Two posts of 50 mm square solid steel each carry a forward arm of the same bar, and on these arms hang a vacuum chamber and its load lock, which bend each corner with about 490 N m. Design the piece that reinforces the inside of that corner, in front of the post and under the arm; one design has to serve left and right, 60 a year. On the left a sheet-metal case rises beside it until its top is 27 mm below the arm's underside; the case's nearest vertical corner is then 75 mm in front of the post's front face and 10 mm inboard of the post's centre line, the case reaches inboard and forward from there, and a finger (25 mm) must not be trapped.

The corner needs depth where the arm leaves the post. The 50 mm bar alone has a modulus of 50³ / 6 = 20,800 mm³ and sees 490 N m / 20,800 = 24 MPa. A second 50 mm bar welded underneath makes the root 100 mm deep, with four times the modulus and about 6 MPa, provided that the welds carry the shear between the two.

So the knee is a 70 mm length of the same S235 square bar, sawn, welded in and powder-coated with the frame. Cut square, its end would stop 5 mm behind the rising case and trap a finger. A 45° mitre takes the inboard side back to 20 mm and leaves the outboard side at 70 mm, which opens the gap to 28 mm. The bar is symmetrical, so the same piece turned over fits the other post.

The part in FreeCAD (millimetres):

```python
"""Knee. Mitred on its inner side, so that the rising case passes it by more than a finger.
z = 0 lies on the post's front face and z runs forward under the arm; y runs outboard, and x is upright."""

import FreeCAD as App
import Part
from FreeCAD import Vector

TUBE = 50
KNEE_L = 70
BAR_R = 2.5

half = TUBE / 2
knee = Part.makeBox(TUBE, TUBE, KNEE_L, Vector(-half, -half, 0))
knee = knee.makeFillet(BAR_R, [e for e in knee.Edges if e.BoundBox.ZLength > KNEE_L / 2])

mitre = Part.Face(Part.makePolygon([
    Vector(-half, -half, KNEE_L - TUBE),
    Vector(-half, half, KNEE_L),
    Vector(-half, -half, KNEE_L),
    Vector(-half, -half, KNEE_L - TUBE),
])).extrude(Vector(TUBE, 0, 0))

result = knee.cut(mitre).removeSplitter()
Part.show(result)
```
